- Front end of a slide's hollow push rod: pushes the front plate and stops the rod from turning.
- Datum: the face on the plate; distances rearward.
- Plate: 10.2 mm hole on the axis; below it a keyway 5.1 wide, 4.2 deep, from 4 mm under the axis downward.
- A ring from the front screws in, M10 x 1, to 5.9; a locking screw, M4, reaches 15.4.
- Rod: 20 mm outside, end face at 5; pilot bore 17.1 x 3, then M17 x 1 to 12 mm inside the rod.
- A ball screw's tip comes as near as 17.
- A wiper (lip 19.2 mm) and a 20 mm bush are slid on over this end.
- Thrust 120 N both ways, 0.5 kN at stall; torque 0.31 N m, three times that at stall.
- 1,000 yearly.

The wiper and bush must pass over the plug, so its head is 19.9 mm across, just under the rod, with a 1 mm chamfer to open the lip. The rest is turned from 303 stainless bar in two chuckings.

The nose has a 17.07 mm pilot, which centres it in the rod, and then the M17 x 1 thread. It ends at 15.5 mm, short of the screw's tip. Inside, an M10 x 1 thread 7.5 mm deep takes the ring, and the last 6.5 mm are tapped M4 for the locking screw.

Torque goes through a key left standing on the front face, 5 mm wide and 2 mm high, below the axis. At a mean radius of 7.3 mm it carries 310 / 7.3 = 42 N, and about 130 N at stall. Key and thrust face are milled together, with two spanner flats 17 mm apart. The flats are 3 mm long and stop 2 mm short of the rod, which leaves a full round shoulder against its end. But they cut away the lead-in chamfer: at a square end the wiper's 19.2 mm lip would meet an edge 19.9 mm across, which can nick it. So each flat runs out at 45° to the full diameter, milled in one straight pass. This slope rises (19.9 - 17) / 2 = 1.45 mm, and 2 - 1.45 = 0.55 mm of the shoulder's full rim remains. A slope only 1 mm high would leave 0.9 mm of square edge at each corner of the flat.

The part in FreeCAD (millimetres):

```python
"""Rod plug. z = 0 is the face that pushes the front plate; z points rearward and y down."""

import math
import FreeCAD as App
import Part
from FreeCAD import Vector

BREAK = 0.3
M4 = (4, 0.7)
FINE = 1  # pitch of the M10 and M17 threads
RELIEF_W, RELIEF_DEPTH = 2, 0.75  # undercut between the pilot and the M17 thread
PILOT_PLAY, SLIP = 0.03, 0.1  # on the diameter: of what centres a piece, and of what only slips on
ROD_D = 20
ROD_THREAD = 17
ROD_PILOT_D = 17.1
NOSE_L, NOSE_PILOT_L = 10.5, 2.5  # from the head's rear face
PLUG_HEAD, PLUG_FLATS, PLUG_FLATS_L, PLUG_LEAD_IN, PLUG_TAP_DEPTH, PLUG_CORE_DEPTH = 5, 17, 3, 1, 7.5, 9
PLUG_D = ROD_D - SLIP
RING_THREAD = 10
KEY_W = 5
KEY_H = 2
KEY_BORE = 11.2


def pair(pitch, centre=0):
    return [centre - pitch / 2, centre + pitch / 2]


def chamfered(corners):
    """(diameter, z) points of a line of (diameter, z) or (diameter, z, chamfer) corners."""
    points = []
    for k, (d, z, *size) in enumerate(corners):
        if not size:
            points.append((d, z))
            continue
        for next_d, next_z, *_ in (corners[k - 1], corners[(k + 1) % len(corners)]):
            share = size[0] / math.hypot((next_d - d) / 2, next_z - z)
            points.append((d + (next_d - d) * share, z + (next_z - z) * share))
    return points


def half_section(*corners):
    """The face that a round piece is revolved from, about z."""
    points = [Vector(d / 2, 0, z) for d, z in chamfered(corners)]
    return Part.Face(Part.makePolygon(points + points[:1]))


def nose(shoulder, way):
    """Corners of a nose that goes into the rod, from its shoulder on: pilot, undercut, thread."""
    pilot, undercut = ROD_PILOT_D - PILOT_PLAY, ROD_THREAD - 2 * RELIEF_DEPTH
    a, b = shoulder + way * NOSE_PILOT_L, shoulder + way * (NOSE_PILOT_L + RELIEF_W)
    return [(pilot, shoulder), (pilot, a), (undercut, a), (undercut, b), (ROD_THREAD, b), (ROD_THREAD, shoulder + way * NOSE_L, RELIEF_DEPTH)]


plug = half_section(
    (PLUG_D, 0, PLUG_LEAD_IN), (PLUG_D, PLUG_HEAD), *nose(PLUG_HEAD, 1), (M4[0], PLUG_HEAD + NOSE_L), (M4[0], PLUG_CORE_DEPTH),
    (RING_THREAD - FINE, PLUG_CORE_DEPTH), (RING_THREAD - FINE, PLUG_TAP_DEPTH), (RING_THREAD, PLUG_TAP_DEPTH), (RING_THREAD, 0, BREAK),
).revolve(Vector(0, 0, 0), Vector(0, 0, 1), 360)

# The key, under the axis
base = Vector(0, 0, -KEY_H)
key = Part.makeCylinder(PLUG_D / 2 - PLUG_LEAD_IN, KEY_H, base)
key = key.cut(Part.makeCylinder(KEY_BORE / 2, KEY_H, base))
key = key.common(Part.makeBox(KEY_W, PLUG_D, KEY_H, Vector(-KEY_W / 2, 0, -KEY_H)))
plug = plug.fuse(key).removeSplitter()

# Spanner flats, which stop short of the rod's end; they run out at 45 degrees, to lead the wiper's lip over
for x in pair(PLUG_FLATS):
    corners = [(x, 0), (2 * x, 0), (2 * x, PLUG_FLATS_L + abs(x)), (x, PLUG_FLATS_L), (x, 0)]
    profile = Part.Face(Part.makePolygon([Vector(px, -ROD_D / 2, pz) for px, pz in corners]))
    plug = plug.cut(profile.extrude(Vector(0, ROD_D, 0)))

result = plug.removeSplitter()
Part.show(result)
```
